The right side brush of a floor sweeper is driven by an upright motor, which needs a cover. Datum is the middle of the cover's foot, 51 mm above the floor; the cover's axis leans 6.5° forward.

- The motor, 42 mm in diameter, stands 20 mm outboard and about 25 mm ahead of the datum, and reaches 117 mm up.
- A bracket, 44 mm wide, carries the cover from under its top, 139 mm up the axis.
- The carrying arm's front edge is an arc of 129 mm radius about a point 4 mm behind the axis. It lies just inside the cover, 28 mm up the axis at the front and 18 mm up the axis at the sides.
- A sensor cup, 33.7 mm in diameter, looks straight outward, 84 mm up and 12 mm ahead of the axis.
- The arm comes in from behind. A spanner must reach a screw 95 mm behind the datum.
- The wheel starts 112 mm outboard, about 200 mm behind. Close the gap before it.

The arm takes hard knocks; the cover takes scrapes. 400 a year.

This is a large, thin shell at 400 a year, so it is vacuum formed from 3 mm ABS and trimmed by router. ABS also bonds well to the bracket and withstands scrapes. The program draws the sheet's full 3 mm, but forming about doubles its area and thins the wall to some 1.5 to 2 mm. The arm, not this wall, takes the knocks. The tool must shape the inside, so that the room for arm and motor stays as drawn.

The foot's radius is about 140 mm. At the arm's front, 28 mm up the axis, the inside is still 126 mm from the axis and the arm reaches 124.5 mm, so it clears by only 1.5 mm. From the foot the wall narrows to about 66 mm at the top, 142 mm up, and still clears the motor. Its slope releases the shell from the tool. Even the 9 mm skirt at the foot leans in by 1 in 10. The top is flat for the bracket and has an 8 mm edge radius.

A low tail runs outward and back toward the wheel and closes the gap there. The back is cut open 84 mm behind the axis, turned 34° toward the robot's middle. Arm, cable and spanner pass there. A 34 mm hole in the outer flank takes the sensor cup.

The part in CadQuery (millimetres):

```python
"""Right cone."""

import math
import cadquery as cq

SKIN = 3
CONE_FOOT, CONE_TOP, CONE_H, CONE_EDGE, CONE_SKIRT = 140, 66, 142, 8, 9
TAIL_AT, TAIL_R = (125, 168), 14
TAIL_H, TAIL_EDGE, TAIL_BLEND = 13, 9, 44
CONE_BACK, CONE_TURN = 84, 34  # the open back lies so far behind the axis, and faces the robot's middle
SENSOR_H, SENSOR_Y, SENSOR_HOLE = 84, -12, 34


def corner_edges(corners):
    """The lines and arcs round corners (u, v, radius); the radius may be left off."""
    points, marks = [cq.Vector(*corner[:2]) for corner in corners], []
    for k, (corner, p) in enumerate(zip(corners, points)):
        a, b, radius = (points[k - 1] - p).normalized(), (points[(k + 1) % len(points)] - p).normalized(), sum(corner[2:])
        half = a.getAngle(b) / 2
        marks.append((p + a * (radius / math.tan(half)), p + (a + b).normalized() * (radius / math.sin(half) - radius), p + b * (radius / math.tan(half))))
    edges = []
    for mark, after in zip(marks, marks[1:] + marks[:1]):
        if (mark[0] - mark[2]).Length > 1e-6:
            edges.append(cq.Edge.makeThreePointArc(*mark))
        if (mark[2] - after[0]).Length > 1e-6:
            edges.append(cq.Edge.makeLine(mark[2], after[0]))
    return edges


def sunk(rings, wall):
    """The rings of a lofted skin, moved in by wall, square to the skin."""
    pairs = [(rings[max(k - 1, 0)], rings[min(k + 1, len(rings) - 1)]) for k in range(len(rings))]
    along = lambda a, p, b: (b - p) * (1 / (b - p).Length ** 2) + (p - a) * (1 / (p - a).Length ** 2)
    return [[p - along(ring[j - 1], p, ring[(j + 1) % len(ring)]).cross(above[j] - below[j]).normalized() * wall for j, p in enumerate(ring)]
            for ring, (below, above) in zip(rings, pairs)]


def loop(points, like):
    """A smooth closed curve of four parts through points, which are spaced about as those of the ring like."""
    marks = [0.0]
    for a, b in zip(like, like[1:] + like[:1]):
        marks.append(marks[-1] + (b - a).Length)
    curve = cq.Edge.makeSpline(points, periodic=True, parameters=marks)._geomAdaptor()
    cuts = [k * len(points) // 4 for k in range(5)]
    return cq.Wire.assembleEdges([
        cq.Edge.makeSpline((points + points[:1])[a:b + 1], tangents=[cq.Vector(curve.DN(marks[k], 1)) for k in (a, b)], parameters=marks[a:b + 1], scale=False)
        for a, b in zip(cuts, cuts[1:])])


def levelled(ring, z):
    return [cq.Vector(p.x, p.y, z) for p in ring]


def shell_between(outside, inside, room):
    """The wall between two bodies, open at the bottom and the back of the room; what lies outside the room is left off."""
    outside, inside = [cq.Workplane(obj=body.intersect(room)) for body in (outside, inside)]
    skins = [face for body in (outside, inside) for face in body.faces("not(<Z or >Y)").vals()]
    rims = [face for side in ("<Z", ">Y") for face in outside.faces(side).val().cut(inside.faces(side).val()).Faces()]
    return cq.Solid.makeSolid(cq.Shell.makeShell(skins + rims)).fix()


def cone_point(turn, h, share):
    """The inside of the cone, turn radians from its tail: a circle, drawn out by a share of the tail's length."""
    foot, far, tip = CONE_FOOT - SKIN, math.hypot(*TAIL_AT), TAIL_R - SKIN
    flank = math.acos((foot - tip) / far)
    off = abs(turn)
    if off < math.atan2(tip * math.sin(flank), far + tip * math.cos(flank)):
        reach = far * math.cos(off) + math.sqrt(tip ** 2 - (far * math.sin(off)) ** 2)
    else:
        reach = foot / math.cos(max(flank - off, 0))
    slope = (CONE_FOOT - CONE_TOP) / (CONE_H - CONE_SKIRT)
    radius = foot - slope * (math.hypot(h - CONE_SKIRT, 3) + h - CONE_SKIRT) / 2 - 0.1 * (min(h, CONE_SKIRT) - 4) + (reach - foot) * share
    angle = turn + math.atan2(TAIL_AT[1], TAIL_AT[0]) - math.radians(CONE_TURN)
    return cq.Vector(radius * math.cos(angle), radius * math.sin(angle), h)


def cone_body(wall):
    """The left cone's outside (wall 0), or the room inside it. Its open back faces +y."""
    turns = [(u := math.pi * (j / 32 - 1)) - 0.85 * math.sin(u) for j in range(64)]
    long = math.hypot(*TAIL_AT) + TAIL_R - CONE_FOOT
    spine = cq.Wire.assembleEdges(corner_edges([(long + 1, -12), (long - 0.5, TAIL_H, TAIL_EDGE), (0, TAIL_H + 7, TAIL_BLEND), (0, CONE_H - SKIN), (long + 1, CONE_H)])[:5])
    rows = [spine.positionAt(0.45 * (k / 29) + 0.55 * (k / 29) ** 3) for k in range(30)]
    rings = sunk([[cone_point(turn, row.y, row.x / long) for turn in turns] for row in rows], wall - SKIN)
    rings[0], rings[-1] = levelled(rings[0], -12), [cq.Vector(p.x, p.y, CONE_H - wall) - cq.Vector(p.x, p.y).normalized() * (0.3 * (SKIN - wall)) for p in rings[-1]]
    solid = cq.Solid.makeLoft([loop(ring, rings[8]) for ring in rings])
    return solid.fillet(CONE_EDGE - wall, cq.Workplane(obj=solid).faces(">Z").edges().vals())


def cone_shell():
    room = cq.Workplane().box(600, 400, 200, centered=(True, False, False)).translate((0, CONE_BACK - 400, 0))
    return shell_between(cone_body(0), cone_body(SKIN), room.val())


def make_left_cone():
    sensor = (
        cq.Workplane("YZ")
        .moveTo(SENSOR_Y, SENSOR_H)
        .circle(SENSOR_HOLE / 2)
        .extrude(CONE_FOOT)
        .rotate((0, 0, 0), (0, 0, 1), -CONE_TURN)
    )
    return cq.Workplane(obj=cone_shell()).cut(sensor)


result = make_left_cone().mirror("YZ")
```
